- Sits between the two nuts of a ball screw, sets their preload, and lets one be turned and locked for fine adjustment.
- With the nuts' faces 10.00 apart their grooves are in step. Each nut has 0.04 of axial play; the preload needs a further 0.015 of squeeze.
- Fixed nut: two 5 m6 dowels on a 66 circle, at 46° and 226° anticlockwise as seen from this nut, standing out 9.5. No play allowed here.
- Adjustable nut: the same dowels at 90° and 270°, counted the same way. They must move at least 2° each way, then be clamped.
- A 50 mm shaft turns inside, and grease must pass along it.
- The assembly slides through a 75 H7 bore, but the adjustment is reached from the side, in the open.
- Peaks: 53 kN of compression and 85 Nm between the nuts.
- 3,000 needed yearly.

Thickness is the function: 10 + 0.04 + 0.015 = 10.055, ground on both faces to suit each pair of nuts. The ring is turned from C45 tube. It carries no balls, and 53 kN over the 1,750 mm² or so that the holes leave at mid-thickness is only 30 N/mm².

Two reamed 5 mm holes take the fixed nut's dowels in a light press fit. The other two dowels stand in slots of 9 x 5.5, which let them move 2 mm, or 3.5°, each way.

Tapped M6 holes run along two chords, 31.5 from the axis, and open into both ends of each slot. A set screw from either side pushes the dowel over, and the pair then clamps it. At mid-thickness an M6 hole leaves 2 mm of steel to each face. Milled notches give the drill a flat to start on, since the chord meets the round rim at a slant.

The outside is 74.8, to slide through the bore, and the inside 51.6, which leaves 0.8 round the shaft.

The part in FreeCAD (millimetres):

```python
"""Spacer. It lies on the plain, adjustable nut at z = 0; the flanged, fixed nut is above it."""

from math import cos, radians, sin

import FreeCAD as App
import Part
from FreeCAD import Vector

SHAFT_D = 50
LEAD = 10
BALL_CIRCLE = 50.8
PLAY = 0.04  # of one nut along the shaft, set by the grade of its balls
LAND = (BALL_CIRCLE - SHAFT_D) / 2  # from a ball's centre to the shaft's crest, and to the nut's bore
NUT_D = 74.98  # DIN 69051-5 locating diameter, 75 g6
PLAIN_D = 74.8  # spacer and plain nut pass freely through the housing's 75 H7
NUT_BORE = BALL_CIRCLE + 2 * LAND
FLANGED_L = 67
SPACER_T = 10
SQUEEZE = 0.015  # of balls, nuts and shaft under 5 kN of preload, which lifts off at 14 kN of thrust
PRELOAD = PLAY + SQUEEZE  # the spacer is ground this much too thick for its pair of nuts; the lock screws trim it
EDGE = 0.4
FLANGED_SLOT_Z, FLANGED_SLOT_ANGLE, PLAIN_SLOT_Z = -16.5, 152, -20  # the first ball-return slot in each nut, not a slot of the spacer
PIN_D = 5
PIN_CIRCLE = 66
PIN_SLOT_W, PIN_SLOT_L = 5.5, 9  # 3.5 degrees, or 0.1 along the screw, each way
LOCK_D = 6
LOCK_CIRCLE, NOTCH_W, NOTCH_FLOOR = 63, 6.5, 12

X, Y, Z = Vector(1, 0, 0), Vector(0, 1, 0), Vector(0, 0, 1)


def polar(r, angle, z=0):
    return Vector(r * cos(radians(angle)), r * sin(radians(angle)), z)


def groove_angle(z):
    """The angle at which the ball groove passes z, counted from the flange's seat."""
    return (FLANGED_SLOT_ANGLE + 180 + 360 * (z - FLANGED_SLOT_Z) / LEAD) % 360


def slot(centre, along, across, separation, width):
    """A slot's face, with its end arcs' centres this far apart."""
    a, b, tip = along * (separation / 2), across * (width / 2), along * ((separation + width) / 2)
    p1, p2, p3, p4 = centre - a - b, centre + a - b, centre + a + b, centre - a + b
    curves = [
        Part.LineSegment(p1, p2),
        Part.Arc(p2, centre + tip, p3),
        Part.LineSegment(p3, p4),
        Part.Arc(p4, centre - tip, p1),
    ]
    return Part.Face(Part.Wire([c.toShape() for c in curves]))


SPACER_Z = -FLANGED_L - SPACER_T
PLAIN_ANGLE = groove_angle(SPACER_Z + PLAIN_SLOT_Z + LEAD / 2)  # so that both nuts' grooves are in step
DOWEL_HOLES = [polar(PIN_CIRCLE / 2, side - PLAIN_ANGLE) for side in (0, 180)]
PINS = [polar(PIN_CIRCLE / 2, side) for side in (90, 270)]

height = SPACER_T + PRELOAD
spacer = Part.makeCylinder(PLAIN_D / 2, height)
spacer = spacer.makeChamfer(EDGE, [e for e in spacer.Edges if isinstance(e.Curve, Part.Circle)])

cuts = [Part.makeCylinder(NUT_BORE / 2, height + 2, Vector(0, 0, -1))]
for p in DOWEL_HOLES:
    cuts.append(Part.makeCylinder(PIN_D / 2, height + 2, p - Z))
for p in PINS:
    cuts.append(slot(p - Z, X, Y, PIN_SLOT_L - PIN_SLOT_W, PIN_SLOT_W).extrude(Z * (height + 2)))
for y in (-LOCK_CIRCLE / 2, LOCK_CIRCLE / 2):  # two tapped chord holes
    cuts.append(Part.makeCylinder(LOCK_D / 2, 2 * NUT_D, Vector(-NUT_D, y, SPACER_T / 2), X))
for side in 1, -1:  # notches give them a flat to start on
    for y in (-(LOCK_CIRCLE + NOTCH_W) / 2, (LOCK_CIRCLE + NOTCH_W) / 2):
        centre = Vector(side * NOTCH_FLOOR, y, SPACER_T / 2)
        cuts.append(slot(centre, Y, Z, NOTCH_W, NOTCH_W).extrude(X * (side * NUT_D)))

for c in cuts:
    spacer = spacer.cut(c)

result = spacer.removeSplitter()
Part.show(result)
```
